- Turns inside a fixed air distributor and passes four lines up to an output shaft. Heights from its free end, mm
- Rotary seals for a 28 shaft at 8.25, 17.75, 27.25, 36.75 and 46.25; air enters between them, at 13, 22.5, 32 and 41.5. The seals slide on from the upper end
- The output shaft's end is at 50.5: journal 24.995, air holes of 3 at radius 8.8 every 90°, a 4 dowel hole at the same radius midway between two of them
- An O-ring of 3.5 × 1 seals each air hole at that end; its seat is in this shaft
- A bearing's inner ring lies at 55.5, above a spacer ring about 1 thick that this shaft must press on
- A central M10 × 1 screw, head 15 × 5, pulls the two shafts together; its head must stay inside
- A 26 × 37 × 1 shim holds the distributor up, its top at 3.8
- The distributor's two bronze bushes, bore 28.06, run on this shaft at 3.8 to 6.3 and 49.5 to 52, and take the pull of the hoses
- Seal drag about 1 N m; 6 bar
- 600 a year

Five seals rubbing on one surface decide the finish: 42CrMo4, ground, hard chromed to 28.00 and polished. The tracks and the cup at the upper end are ground in one holding, so they run true to each other.

The cup, 25.01 across and 4 deep, centres the shaft on the journal, and its rim presses on the spacer. A dowel carries the seal drag: 1 N m / 8.8 mm = 114 N.

Each duct is 3.5 mm and drilled from the joint, at most 38.5 deep, to meet a radial 3 mm hole. These holes lie in ramped waists of 27 mm, so a seal sliding on never touches their edges. A lead-in at the joint end opens the seals.

The free end steps down to 26, where a circlip holds the shim. Seals coming from above never cross its groove. A 16 mm counterbore, 9.5 deep, hides the screw's head.

The model, in FreeCAD:

```python
"""Feed shaft."""

import math
import FreeCAD as App
import Part
from FreeCAD import Vector

DRILL_ANGLE = 118
REAM_STOCK = 0.2
REAM_ROOM = 0.8
EDGE = 0.3
UNDERSIDE = 50.5  # above the distributor's free end
LOWER_BEARING, LOWER_BEARING_Z = (25, 37, 7), 5  # 61805
OVERRUN = 1
DUCT_D = 3
DUCT_R = 8.8
DUCT_ANGLES = (315, 225, 45, 135)  # of lines 1 to 4
DOWEL_D = 4
DOWEL_DEPTH = 5
DOWEL_GRIP = 0.01
SPACER = (25.1, 28.5, 1)  # ground to the measured gap plus 0.02, which preloads the output shaft's two bearings
FEED_D, CHROME, FEED_END_D, FEED_END_L = 28, 0.015, 26, 3.8  # FEED_D: over the chrome
CUP_D, CUP_DEPTH = LOWER_BEARING[0] + 0.01, LOWER_BEARING_Z - SPACER[2]  # centres it on the output shaft's journal, and bears on the spacer
FEED_LEAD = (0.55, 2)  # radial and axial: the seals come on from this end, and never cross the circlip's groove
WAIST_D, WAIST_W, WAIST_RAMP = 27, 3.4, 1.4  # sinks each radial hole below the seals that pass it
CLIP_T, CLIP_GROOVE_D, CLIP_GROOVE_W = 1.2, 24.9, 1.3  # DIN 471 for a shaft of 26
MOUTH_D, MOUTH_DEPTH, MOUTH_GROOVE = 18, 3, (19.5, 1.3)  # the hollow end, with a groove at its foot
HEAD_ROOM_D, HEAD_ROOM_Z, CORE_HOLE_D = 16, 9.5, 10.2
FEED_DUCT_D = 3.5
JOINT_SEAT_D = 5.5
JOINT_SEAT_DEPTH = 0.8
PORT_FIRST_Z, PORT_PITCH, PORT_SPREAD = 13, 9.5, 21
PORTS = [(PORT_FIRST_Z + k * PORT_PITCH, PORT_SPREAD * (-1) ** k) for k in range(4)]  # height, and the port's angle on the distributor, which this shaft does not use
SHIM = (26, 37, 1)
FEED_CLIP_Z = FEED_END_L - SHIM[2] - CLIP_T
FEED_TOP = UNDERSIDE + CUP_DEPTH


def polar(r, angle):
    return r * math.cos(math.radians(angle)), r * math.sin(math.radians(angle))


def drill_point(d):
    return d / 2 / math.tan(math.radians(DRILL_ANGLE / 2))


def facing(at, out):
    """A place on a face that looks along out; holes go the other way."""
    return App.Placement(at, App.Rotation(Vector(0, 0, 1), out)).toMatrix()


def bored(d, depth, lead=0):
    hole = Part.makeCylinder(d / 2, depth, Vector(0, 0, -depth))
    if lead:
        hole = hole.fuse(Part.makeCone(d / 2, d / 2 + lead, lead, Vector(0, 0, -lead)))
    return hole


def drilled(d, depth, lead=0):
    point = drill_point(d)
    return bored(d, depth, lead).fuse(Part.makeCone(0, d / 2, point, Vector(0, 0, -depth - point)))


def reamed(d, depth):
    return bored(d, depth, EDGE).fuse(drilled(round(d - REAM_STOCK, 1), depth + REAM_ROOM))


def turned(points):
    """Revolves (r, z) points about z."""
    corners = [Vector(r, 0, z) for r, z in points]
    half = Part.Face(Part.makePolygon(corners + corners[:1]))
    return half.revolve(Vector(0, 0, 0), Vector(0, 0, 1), 360)


def groove(inner_d, outer_d, z, width):
    base = Vector(0, 0, z)
    return Part.makeCylinder(outer_d / 2, width, base).cut(Part.makeCylinder(inner_d / 2, width, base))


def waist_outline(z, stock=0):
    """The ramped waist round a radial hole, as (r, z), out to the seal track with stock on it."""
    track, floor, half = FEED_D / 2 - CHROME + stock, WAIST_D / 2, WAIST_W / 2
    ramp = WAIST_RAMP * (track - floor) / (track - stock - floor)
    return [(track, z - half - ramp), (floor, z - half), (floor, z + half), (track, z + half + ramp)]


r, end = FEED_D / 2 - CHROME, FEED_END_D / 2
shaft = turned([
    (0, 0), (end - EDGE, 0), (end, EDGE), (end, FEED_END_L), (r - EDGE, FEED_END_L), (r, FEED_END_L + EDGE),
    *[point for z, _ in PORTS for point in waist_outline(z)],
    (r, FEED_TOP - FEED_LEAD[1]), (r - FEED_LEAD[0], FEED_TOP), (0, FEED_TOP),
])
shaft = shaft.cut(groove(CLIP_GROOVE_D, FEED_D, FEED_CLIP_Z, CLIP_GROOVE_W))
mouth = facing(Vector(0, 0, 0), Vector(0, 0, -1))
for hole in (
    bored(MOUTH_D, MOUTH_DEPTH, EDGE),
    bored(HEAD_ROOM_D, HEAD_ROOM_Z),
    bored(CORE_HOLE_D, UNDERSIDE),
):
    shaft = shaft.cut(hole.transformed(mouth))
shaft = shaft.cut(groove(HEAD_ROOM_D, MOUTH_GROOVE[0], MOUTH_DEPTH - MOUTH_GROOVE[1], MOUTH_GROOVE[1]))
shaft = shaft.cut(bored(CUP_D, CUP_DEPTH, EDGE).translated(Vector(0, 0, FEED_TOP)))
for angle, (z, _) in zip(DUCT_ANGLES, PORTS):
    seat = Vector(*polar(DUCT_R, angle), UNDERSIDE)
    shaft = shaft.cut(bored(JOINT_SEAT_D, JOINT_SEAT_DEPTH).translated(seat))
    shaft = shaft.cut(drilled(FEED_DUCT_D, UNDERSIDE - z + OVERRUN).translated(seat))
    side = facing(Vector(*polar(r, angle), z), Vector(*polar(1, angle), 0))
    shaft = shaft.cut(drilled(DUCT_D, r - DUCT_R).transformed(side))
shaft = shaft.cut(reamed(DOWEL_D - DOWEL_GRIP, DOWEL_DEPTH).translated(Vector(DUCT_R, 0, UNDERSIDE)))

result = shaft.removeSplitter()
Part.show(result)
```
